A 1.7 tonne ride-on cleaner scrapes along walls and racking. Each corner of its frame gets a roller that turns on contact instead of gouging.

The roller stands upright between two steel faces 169 mm apart. It turns on a fixed steel sleeve, 24 mm outside diameter, that fills this gap. Taking the sleeve's axis as datum, the machine's side face is 38 mm away, and the roller must stand at least 10 mm proud of it. The neighbouring frame plates leave room up to 52 mm from the axis. It must not mark painted walls, and it gets wet with detergent. There are four on each machine, so 480 a year, and we have no money for moulds.

TPU is tough, takes knocks without denting and doesn't rust, and it can run on the steel sleeve without a separate bush. At 480 a year with no mould, I turn it from bar, so the shape is a plain cylinder.

The diameter is 102 mm. That puts the surface 51 mm from the axis: 13 mm proud of the machine's side and 1 mm inside the room allowed. The length is 168 mm in a gap of 169, so the roller never gets clamped between the faces. The bore is 24.5 mm, half a millimetre over the sleeve, which lets it turn freely even when dirty. That leaves almost 39 mm of solid plastic to take a blow. Both outer edges have a 2 mm chamfer, so they don't catch or tear.

CAD program (FreeCAD, mm):

```python
"""Corner roller."""

import FreeCAD as App
import Part
from FreeCAD import Vector

ROLLER_D = 102


def make_roller(d, length, sleeve):
    body = Part.makeCylinder(d / 2, length)
    rims = [e for e in body.Edges if isinstance(e.Curve, Part.Circle)]
    body = body.makeChamfer(2, rims)
    bore = Part.makeCylinder(sleeve / 2 + 0.25, length + 2, Vector(0, 0, -1))
    return body.cut(bore)


CORNER_ROLLER = (ROLLER_D, 168, 24)

result = make_roller(*CORNER_ROLLER)
Part.show(result)
```
